- A raised panel on the front of a vending machine, which shows customers where the payment notice is.
- It sits on a flat painted steel front. Datum: the panel's centre on that front.
- A hand-out opening begins 109 mm above the datum; a service hatch's opening ends 89 mm below it.
- In front it carries a flat acrylic face, 400 × 149 × 3 mm, with 28 mm corners, glued on.
- Two round bosses, 20 mm across and 34.5 mm long, stand on the steel at 140 mm left and right. They are glued inside, and take screws from behind.
- Hands and bags brush against it; it is wiped daily.
- 200 a year, and a large injection mould is ruled out.

Thermoforming suits a shallow box at 200 a year: one simple form, no matched mould. I use ABS with a 2.5 mm wall, which is painted afterwards.

The outline is 416 × 165 mm with 36 mm corners, and fits between opening and hatch. The sides lean in by 4° so that the shell comes off its form, and the front edge is rounded to 5 mm so that the sheet doesn't thin there. Draft and rounding take about 7.3 mm from each side, which leaves a flat just large enough for the acrylic face.

The front stands 37 mm off the steel: 34.5 mm of boss and 2.5 mm of wall. The rim is set 0.7 mm short, so that the bosses carry the shell. The trim of a formed shell wanders by about 0.5 mm either way: a rim only 0.3 mm short could stand 0.2 mm past the bosses and make the shell rock, while 0.7 mm leaves a gap of 0.2 mm at worst. No screw shows from outside.

CAD program (build123d, mm):

```python
"""Payment shell, lying on its back: z points from the steel front to the customer, y up the machine."""

import math
from build123d import *

TRIM_HIGH = 42
TRIM_RECESS = 5
TRIM_WALL = 2.5
TRIM_DRAFT = 4
PAYMENT = (416, 165, 36)


def plan(z=0):
    """Sketch in x and y; the normal points up."""
    return Plane.XY.offset(z)


def outline(*corners):
    """A face through corners (x, y) or (x, y, radius)."""
    points, turns = [Vector(c[0], c[1]) for c in corners], []
    for k, corner in enumerate(corners):
        here = points[k]
        back, on = (points[k - 1] - here).normalized(), (points[(k + 1) % len(points)] - here).normalized()
        radius, half = corner[2] if len(corner) > 2 else 0, math.radians(back.get_angle(on)) / 2
        leg = radius / math.tan(half)
        turns.append((here + back * leg, here + (back + on).normalized() * (radius / math.sin(half) - radius) if radius else None, here + on * leg))
    edges = []
    for (start, crown, end), following in zip(turns, turns[1:] + turns[:1]):
        if crown is not None:
            edges.append(Edge.make_three_point_arc(start, crown, end))
        if (following[0] - end).length > 1e-6:
            edges.append(Edge.make_line(end, following[0]))
    face = Face(Wire(edges))
    return face if face.normal_at().Z > 0 else -face


def oblong(wide, high, radius=0):
    return [(x * wide / 2, y * high / 2, radius) for x, y in ((-1, -1), (1, -1), (1, 1), (-1, 1))]


def circle(d, at=(0, 0)):
    return Face(Wire.make_circle(d / 2, Plane((at[0], at[1], 0))))


def inset(corners, by):
    """The corners of an anticlockwise convex outline, moved inward."""
    moved = []
    for k, (x, y, radius) in enumerate(corners):
        here = Vector(x, y)
        back, on = [(Vector(c[0], c[1]) - here).normalized() for c in (corners[k - 1], corners[(k + 1) % len(corners)])]
        point = here + (back + on).normalized() * (by / math.sin(math.radians(back.get_angle(on)) / 2))
        moved.append((point.X, point.Y, radius - by))
    return moved


def pad(plane, sketch, depth, mode=Mode.ADD):
    """Extrudes a sketch, or a list of them, along the plane's normal."""
    faces = [plane * face for item in (sketch if isinstance(sketch, list) else [sketch]) for face in item.faces()]
    extrude(faces, amount=abs(depth), dir=plane.z_dir * math.copysign(1, depth), mode=mode)


def pocket(plane, sketch, depth):
    pad(plane, sketch, depth, Mode.SUBTRACT)


def holes(plane, points, d, depth):
    pocket(plane, [circle(d, p) for p in points], depth)


def mound(corners, high, wall=0.0, below=0.0, edge=5.0):
    """A drafted block with a rounded top edge; with a wall, the room inside a shell of that shape."""
    lean = math.tan(math.radians(TRIM_DRAFT))
    block = Solid.extrude_taper(Pos(0, 0, -below) * outline(*inset(corners, wall - below * lean)), (0, 0, high - wall + below), TRIM_DRAFT)
    return block.fillet(edge - wall, block.faces().sort_by(Axis.Z)[-1].edges())


PAYMENT_HIGH = TRIM_HIGH - TRIM_RECESS


def payment_form(wall=0.0, below=0.0):
    return mound(oblong(*PAYMENT), PAYMENT_HIGH, wall, below)


form = payment_form
rim = 0.7  # the bosses carry the shell, and its trimmed rim stands clear
wall = TRIM_WALL
drilled = ()

with BuildPart() as part:
    add(form())
    add(form(wall, 1), mode=Mode.SUBTRACT)
    split(bisect_by=plan(rim), keep=Keep.TOP)
    for point, d, z in drilled:
        holes(plan(z), [point], d, -2 * wall)

result = part.part
```
